2,000 a year of a ball for the steering link's lower end, where it meets the wheel's steering arm.

The arm is glass-filled nylon with a flat, horizontal top about 7.5 mm wide. A 3 mm screw comes up through it and takes an M3 lock nut, 5.5 mm across flats, above the ball. The link's plastic eye seats a 7 mm ball and is 3.4 mm thick. It is 11.5 mm across, with its faces flat out to 10.5 mm. The link climbs away at up to 18°, so the eye tilts that much and must clear arm and nut.

If a wheel is blocked, the link pulls with 150 N. Keep the ball low, because height twists the arm. The nut's clamping force must not dig into the nylon.

Tilt sets the height. At 18° the eye's low edge hangs 5.25 × sin 18° + 1.7 × cos 18° = 3.24 mm below the ball's centre. I put the centre 3.5 mm above the arm, which clears it by 0.26 mm and adds little twist.

The same happens above. A nut sitting straight on the ball would all but touch the rising eye, so a 5 mm neck carries the nut's seat up to 3.5 mm over the centre. The whole piece is 7 mm long.

A flange 6.8 mm across and 0.5 mm thick spreads the clamp over about 29 mm² of nylon, where the bare neck would press on 12 mm². It still fits on the 7.5 mm arm. Its upper rim, 3 mm below the ball's centre, comes closer to the tilted eye than the arm does: 3 × cos 18° − 3.4 × sin 18° − 1.7 = 0.10 mm. That clears, but leaves no room for a thicker or wider flange.

The ball is turned from brass bar with a 3.1 mm bore for the screw. Brass turns quickly and runs well in a plastic seat.

The model, in FreeCAD:

```python
"""Drag ball."""

from math import sqrt
import FreeCAD as App
import Part
from FreeCAD import Vector

SLEEVE_BORE = 3.1
BALL_D, BALL_NECK_D = 7, 5
DRAG_BALL_L = 7
BALL_FOOT, BALL_FLANGE_D, BALL_FLANGE_T = 3.5, 6.8, 0.5
NECK_Z = sqrt(BALL_D ** 2 - BALL_NECK_D ** 2) / 2
length = DRAG_BALL_L

bore, neck, flange, top, step = SLEEVE_BORE / 2, BALL_NECK_D / 2, BALL_FLANGE_D / 2, length - BALL_FOOT, BALL_FLANGE_T - BALL_FOOT
arc = Part.Arc(Vector(neck, 0, -NECK_Z), Vector(BALL_D / 2, 0, 0), Vector(neck, 0, NECK_Z)).toShape()
outline = Part.makePolygon([Vector(x, 0, z) for x, z in (
    (neck, NECK_Z), (neck, top), (bore, top), (bore, -BALL_FOOT), (flange, -BALL_FOOT), (flange, step), (neck, step), (neck, -NECK_Z))])
profile = Part.Face(Part.Wire([arc] + outline.Edges))
ball = profile.revolve(Vector(0, 0, 0), Vector(0, 0, 1), 360)

result = ball
Part.show(result)
```
